This closes the shell of a powered hand exoskeleton, on the back of the hand. In mm: x toward the fingers, y toward the thumb, z up from the shell's top. The lower half, 160 by 85, meets it at z -12 and reaches it from below at (-13, -8.5), (-25, 14), (-76, 7.5), (-63, 33), (-65.5, -35.3), (-125, 14.5) and (-141, -9.5). Its screw posts there end at z -14.5; the first and the last have a rim 0.8 high, 5.3 wide inside, that locates this half. Four finger rails, 12 wide, run 48.5 back from (1, 30.5), (3, 4), (3, -20) and (-11.5, -37), headed 9, 6, -3 and -9°, tops at z -3.5 to -5. Each swings up to 6° and lifts with 20 N. A slider runs in each, and its 4 mm screw head stands 0.25 above the rail's top. Five strap anchors, T-feet 13 wide on 8 mm necks, face outward at (-144, ±18.5), (-86.5, 28.5), (-38, 39) and (-84, -32). A 12 mm cable neck leaves the rear at z -7.8, held by a flange inside, 17 wide, 11.8 high between its flats and 2.5 thick. Five 3 mm conduits fan out from it, four to the rails' rear ends and one down to the thumb. Gripping bends the shell with 4 N m. Fifty a year.

Fifty a year doesn't pay for a mould with this many pockets, so I sinter it in PA12, show face down for the finest skin. The wall is 1.6 mm, and ribs inside stiffen it against the 4 N m. A beam up to 5.4 mm deep crosses the rails' fronts. Pads stand 0.3 mm over each rail, front and rear, so a rail that lifts is held down but can still swing. A 3 mm spine runs back between the first two rails, and two of the seven screw bosses stand in it. A rib 10 mm wide bridges the strap anchor at (-84, -32), where the slot cuts the side wall.

The anchors' T-slots open downward: the feet slide up into them and the lower half shuts them in, so they need no screws. The bosses are 5 mm across with 1.7 mm pilots for 2.2 mm tapping screws, driven from below to keep the top clean.

CAD program (FreeCAD, mm):

```python
"""Cover."""

import math

import FreeCAD as App
import Part
from FreeCAD import Vector

PITCH, LINK_W, LINK_TOP, KNUCKLE = 14, 12, 7.5, 2
SEAM = 2.25  # from a rail's hinge pin back to its front face
PLAY = 0.3
FINGERS = {  # first hinge pin, spread, roll, hinges, range of the spread from where it stands
    "index": ((1, 30.5, -11), 9, 0, 7, (-5, 5)),
    "middle": ((3, 4, -11), 6, 0, 8, (-6, 4)),
    "ring": ((3, -20, -12), -3, 4, 7, (-5.5, 4.5)),
    "little": ((-11.5, -37, -12.5), -9, 4, 7, (-6, 1)),
}
ROOT_L = 17
RAIL_L = 48.5
RAIL_W = 10
ANCHOR_L = 8
SLIDER_FIST_X = -16.5  # the slider's middle when the finger is fully curled
STRIP_SCREW_X, HEAD_WAY = 2.9, 4.8  # and the room for its head
RELIEF_NECK = 12
RELIEF_NECK_L = 6
RELIEF_FLANGE = 17
RELIEF_FLANGE_T = 2.5
CABLE_IN = (-161, 0, -7.8)
PLAN = [(-155, -17.5, -158, -22, 5), (-113, -16.5, -113, -23, 90), (-54, -33, -62, -42.5, 70), (-16, -36.5, -13, -43, 4),
        (-7, -24, -2, -27, 12), (-5.5, 17, -1, 20, 25), (-17, 34, -9, 42, 9), (-71, 37, -74, 42.5, 14),
        (-93, 19, -98, 22, 16), (-155, 17.5, -158, 22, 5), (-158.5, 0, -161, 0, 40)]
SHELL_SEAM, SHELL_BOTTOM, WALL = -12, -18, 1.6
COVER_LEVELS = [(0, 0), (-0.7, 0.22), (-2.6, 0.55), (-6.5, 0.88), (SHELL_SEAM, 1)]  # z, and the share of the way from the top's outline to the seam's
COVER_ROOM = [(-WALL, 0.2), (-3.3, 0.55), (-6.8, 0.88), (SHELL_SEAM, 1)]
KNUCKLE_LINE = [(-39, 29), (-47.5, -2), (-43.5, -29)]
RIPPLES, RIPPLE_SWEEP = [(-73, 13), (-67.5, 17), (-62, 20.5), (-56.5, 24)], 6  # x and half-width of each shallow groove
GROOVE_W, GROOVE_DEEP, RIPPLE_W = 0.6, 0.4, 1.4
SPINE = ([(0, 15), (-25, 14), (-76, 7.5), (-117, 2.7)], 3, (SHELL_SEAM, 0))  # line, width and heights of the cover's long rib, between the index and middle fingers' rails and conduits; a screw stands at each corner
COVER_RIB = ([(-69, -31.5), (-110.5, -16.5)], 10, (-6.5, 0))  # bridges the T-slot of the wrist strap's loop, over the little finger's conduit
BROW = (22, 90, 5.4)  # length, width and depth of the cover's beam across the rails' fronts
SHELL_SCREWS = [(-13, -8.5), *SPINE[0][1:-1], (-63, 33), (-65.5, -35.3), (-125, 14.5), (-141, -9.5)]  # the first one's boss locates the cover, and the last one's clocks it
BOSS_D = 5
BOSS_FOOT = -14.5
PILOT_22 = 1.7
MOUTH_W = 14.4
LOOPS = [((-144, 18.5, -3), 0), ((-86.5, 28.5, -3), 40), ((-38, 39, -3), -3), ((-144, -18.5, -3), 180), ((-84, -32, -3), 160)]
LOOP_TILT = 18
LOOP_W = 25
SEAT_Y = (-1.3, -2.6, -4.3, -5.8)  # faces of the seat's plate, neck and foot
SEAT_NECK, SEAT_FOOT = 8, 13
X = Vector(1, 0, 0)
Z = Vector(0, 0, 1)


def place(at, heading, roll=0):
    """A placement at a point, turned about z and then rolled about its own x."""
    return App.Placement(Vector(*at), App.Rotation(Z, heading) * App.Rotation(X, roll))


def block(x, y, z, at=App.Placement()):
    """A box between limits; a single number is a size about 0."""
    x, y, z = (sorted(v) if isinstance(v, tuple) else (-v / 2, v / 2) for v in (x, y, z))
    box = Part.makeBox(x[1] - x[0], y[1] - y[0], z[1] - z[0], Vector(x[0], y[0], z[0]))
    return box.transformed(at.toMatrix())


def rib(line, width, z):
    """An upright wall between heights, along a line of points."""
    walls = []
    for (ax, ay), (bx, by) in zip(line, line[1:]):
        heading = math.degrees(math.atan2(by - ay, bx - ax))
        walls.append(block((0, math.hypot(bx - ax, by - ay)), width, z, place((ax, ay, 0), heading)))
    return walls


def rounded(corners, inset=0.0, z=0.0):
    """The outline inside corners (x, y, radius), which run anticlockwise, moved in by inset."""
    points, arcs = [Vector(x, y, z) for x, y, _ in corners], []
    for k, point in enumerate(points):
        a, b = (point - points[k - 1]).normalize(), (points[(k + 1) % len(points)] - point).normalize()
        turn = math.atan2(a.cross(b).z, a.dot(b))
        inward = Z.cross(a + b).normalize()
        point, r = point + inward * (inset / math.cos(turn / 2)), corners[k][2] - math.copysign(1, turn) * inset
        reach = r * math.tan(abs(turn) / 2)
        arcs.append((point - a * reach, point + inward * math.copysign(r / math.cos(turn / 2) - r, turn), point + b * reach))
    edges = []
    for k, arc in enumerate(arcs):
        edges.append(Part.LineSegment(arcs[k - 1][2], arc[0]).toShape())
        edges.append(Part.Arc(*arc).toShape())
    return Part.Wire(edges)


def ribbon(start, heading, steps, t):
    """The section of a strip t thick whose middle line runs through steps: a length, or (radius, degrees to the left)."""
    here, sides = place((*start, 0), heading), ([], [])
    stations = [here]
    for step in steps:
        if isinstance(step, tuple):
            centre = place((0, math.copysign(step[0], step[1]), 0), 0)
            spots = [here * centre * place((0, 0, 0), step[1] * share) * centre.inverse() for share in (0, 0.5, 1)]
        else:
            spots = [here, here * place((step, 0, 0), 0)]
        for edges, side in zip(sides, (t / 2, -t / 2)):
            points = [spot.multVec(Vector(0, side, 0)) for spot in spots]
            curve = Part.Arc(*points) if len(points) == 3 else Part.LineSegment(*points)
            edges.append(curve.toShape())
        here = spots[-1]
        stations.append(here)
    ends = [Part.LineSegment(s.multVec(Vector(0, t / 2, 0)), s.multVec(Vector(0, -t / 2, 0))).toShape() for s in (stations[0], here)]
    return Part.Face(Part.Wire([ends[0], *sides[0], ends[1], *sides[1][::-1]]))


ROOTS = {name: place(at, spread, roll) for name, (at, spread, roll, _, _) in FINGERS.items()}
LOOP_PLACES = [place(at, heading, LOOP_TILT) for at, heading in LOOPS]


def skin(levels, inset=0.0):
    """The shell's body between levels, or with an inset the room inside."""
    wires = [rounded([(x + (u - x) * share, y + (v - y) * share, r) for x, y, u, v, r in PLAN], inset, z) for z, share in levels]
    return Part.makeLoft(wires, True, False, False, 8)


def shell_core():
    """What the cover has inside its walls: the backs of the loops' pockets and the cable's bulkhead."""
    core = [block(LOOP_W + 4, (SEAT_Y[2] + 0.1, 12), (-20, 8), at) for at in LOOP_PLACES]
    core.append(block((CABLE_IN[0] - 1, CABLE_IN[0] + RELIEF_NECK_L), 2 * RELIEF_FLANGE, (SHELL_BOTTOM - 1, 1)))
    return core


def shell_openings():
    """The loops' pockets, the fingers' mouths and the cable's hole, which is open toward the base."""
    cuts = [block(LOOP_W + 1, (SEAT_Y[1], 14), (-22, 10), at) for at in LOOP_PLACES]
    for at in ROOTS.values():
        cuts.append(block((-ROOT_L - 1, PITCH), MOUTH_W, (SHELL_SEAM, LINK_TOP + PLAY), at))
    cuts.append(block((-ROOT_L - 1, PITCH), (-MOUTH_W, 0), (-KNUCKLE, LINK_TOP + PLAY), ROOTS["little"]))  # this mouth opens through the side wall, which ends square and at full thickness
    x, _, z = CABLE_IN
    r = RELIEF_NECK / 2
    left, right = Vector(x - 1, -r, z), Vector(x - 1, r, z)
    arch = Part.Arc(left, Vector(x - 1, 0, z + r), right).toShape()
    legs = Part.makePolygon([right, Vector(x - 1, r, SHELL_SEAM), Vector(x - 1, -r, SHELL_SEAM), left])
    cuts.append(Part.Face(Part.Wire([arch, *legs.Edges])).extrude(X * (RELIEF_NECK_L + 1)))
    cuts.append(block((x + RELIEF_NECK_L, x + RELIEF_NECK_L + RELIEF_FLANGE_T + PLAY), RELIEF_FLANGE + 1, (z - r, z + r)))
    return cuts


# hold the root rails down, and carry the fingers' push back to the straps
ribs = block((-BROW[0], 0), BROW[1], (-BROW[2], 0))
for at in ROOTS.values():
    ribs = ribs.cut(block((-RAIL_L, 0), MOUTH_W + 1, (0, LINK_TOP + PLAY), at))
    ribs = ribs.cut(block((-SEAM, PITCH), MOUTH_W + 1, (0, PITCH), at))
    ribs = ribs.fuse(block((1 - ROOT_L, -SEAM), LINK_W, (LINK_TOP + PLAY, PITCH), at))
    ribs = ribs.cut(block((-RAIL_L, SLIDER_FIST_X + STRIP_SCREW_X + HEAD_WAY / 2), HEAD_WAY + 2, (LINK_TOP, LINK_TOP + 3 * PLAY), at))
    ribs = ribs.fuse(block((1 - RAIL_L, ANCHOR_L - RAIL_L - 4), RAIL_W - 3, (LINK_TOP + PLAY, PITCH), at))
ribs = ribs.fuse(rib(*SPINE) + rib(*COVER_RIB)).removeSplitter()

# the layer under the seam, where only the screws' bosses remain
under = block((-170, 10), 100, (BOSS_FOOT, SHELL_SEAM))
bosses = [Part.makeCylinder(BOSS_D / 2, -BOSS_FOOT, Vector(x, y, BOSS_FOOT)) for x, y in SHELL_SCREWS]
room = skin(COVER_ROOM, WALL).cut(shell_core() + [ribs])
room = room.fuse(under).cut(bosses)

cover = skin(COVER_LEVELS).fuse(under).cut(room)
cover = cover.cut(shell_openings())
for at in LOOP_PLACES:  # T-slots for the loops' seats, open toward the base
    cover = cover.cut(block(SEAT_NECK + PLAY, (SEAT_Y[3], 0), (-16, -0.9), at))
    cover = cover.cut(block(SEAT_FOOT + 2 * PLAY, (SEAT_Y[3] - PLAY, SEAT_Y[2] + 0.1), (-16, -0.9), at))
cover = cover.cut([Part.makeCylinder(PILOT_22 / 2, 9, Vector(x, y, BOSS_FOOT)) for x, y in SHELL_SCREWS])

points = [Vector(x, y, 0) for x, y in KNUCKLE_LINE]
circle = Part.Arc(*points).toShape().Curve
centre, radius = circle.Center, circle.Radius
outer, inner = ([centre + (p - centre) * (1 + side / radius) for p in points] for side in (GROOVE_W / 2, -GROOVE_W / 2))
grooves = [Part.Face(Part.Wire([
    Part.Arc(*outer).toShape(),
    Part.LineSegment(outer[-1], inner[-1]).toShape(),
    Part.Arc(*inner[::-1]).toShape(),
    Part.LineSegment(inner[0], outer[0]).toShape(),
]))]
for x, half in RIPPLES:
    sweep_in = RIPPLE_SWEEP * (1 - math.cos(math.radians(75)))
    grooves.append(ribbon((x - sweep_in, -half), 15, [(RIPPLE_SWEEP, 75), 2 * (half - sweep_in), (RIPPLE_SWEEP, 75)], RIPPLE_W))
cover = cover.cut([groove.extrude(Z * -GROOVE_DEEP) for groove in grooves])

result = cover.removeSplitter()
Part.show(result)
```
